- Closes the rear end of a 12 mm air cylinder and stops the piston there.
- Depths run inward from the housing's rear face.
- Seat: 13.3 mm H8, floor at 7.6 mm. Beyond it the bore is 12.6 mm.
- Retaining ring: its inner face lies at 3.0 mm. Its lugs leave 7.8 mm free in the middle, and less while pliers squeeze it. With the ring out, the mouth is 14 mm wide.
- Seal: O-ring 10.5 × 1.5 mm. The seat's lead-in ends at 4.35 mm, and the O-ring must lie beyond it.
- The piston's soft cushion, 11.2 mm across, lands at 7.9 mm.
- Outward load: up to about 460 N from the piston at a stop, 208 N from the proof pressure of 15 bar.
- It must come out with hand tools, and nothing may stand beyond the housing face.
- Filtered air, -5 to 60 °C; 3,000 a year.

A round plug with one groove is a turning job, here from 6061-T6 bar, then tumbled and anodised.

The body is 13.25 mm across and 4.4 mm long, which leaves 0.2 mm of end play between seat floor and ring. Its edges are broken by only 0.1 mm, because it bears on both. An 11.2 mm spigot reaches 0.5 mm further, to the stop at 7.9 mm.

The O-ring groove is 10.9 mm across and 2 mm wide, centred 5.5 mm inside the housing face, so it starts past the lead-in. The radial room of 1.2 mm squeezes the 1.5 mm cord.

A flat disc sunk 3 mm would offer nothing to grip. A 6 mm boss, 2.5 mm high, gives pliers a hold and stays 0.5 mm below the face.

The part in CadQuery (millimetres):

```python
"""Rear cap.

Origin: in the middle of the stop face, 7.9 inside the housing's rear face. z runs outward, to the boss.
"""

import cadquery as cq

RING_DEPTH = 2
SEAT_D, SEAT_DEPTH = 13.3, 7.6  # stepped down, so that the cap's O-ring passes the mouth and the groove's edges unsqueezed
CAP_PLAY, CAP_END_PLAY, CAP_CHAMFER = 0.05, 0.2, 0.3
CAP_EDGE = 0.1  # the body's edges are only broken: it bears on the seat's floor and on the retaining ring
CAP_GROOVE_D, CAP_GROOVE_W, CAP_GROOVE_AT = 10.9, 2, 2.5  # its middle lies this far from the outer face, past the lead-in
SPIGOT_D, REAR_SPIGOT_L = 11.2, 0.5  # the piston's stop
BOSS_D, BOSS_H, BOSS_R = 6, 2.5, 0.5
RING_T = 1
CAP_D = SEAT_D - CAP_PLAY
CAP_SUNK = RING_DEPTH + RING_T
CAP_BODY = SEAT_DEPTH - CAP_END_PLAY - CAP_SUNK
REAR_CAP_L = CAP_BODY + REAR_SPIGOT_L


def annulus(outer, inner, z=0):
    return cq.Workplane("XY", origin=(0, 0, z)).circle(outer / 2).circle(inner / 2)


def cap_blank(length):
    # The cap without its boss: stop face at z = 0, spigot, body and O-ring groove
    body = (
        cq.Workplane("XY", origin=(0, 0, length))
        .circle(CAP_D / 2)
        .extrude(-CAP_BODY)
        .edges("%CIRCLE")
        .chamfer(CAP_EDGE)
    )
    spigot = cq.Workplane("XY").circle(SPIGOT_D / 2).extrude(length)
    groove = annulus(SEAT_D, CAP_GROOVE_D, length - CAP_GROOVE_AT).extrude(CAP_GROOVE_W / 2, both=True)
    return body.union(spigot).faces("<Z").edges().chamfer(CAP_CHAMFER).cut(groove)


boss = cq.Workplane("XY", origin=(0, 0, REAR_CAP_L)).circle(BOSS_D / 2).extrude(BOSS_H)

result = (
    cap_blank(REAR_CAP_L)
    .union(boss)
    .edges(cq.selectors.RadiusNthSelector(0))
    .edges("<Z")
    .fillet(BOSS_R)
    .faces(">Z")
    .edges()
    .chamfer(CAP_CHAMFER)
)
```
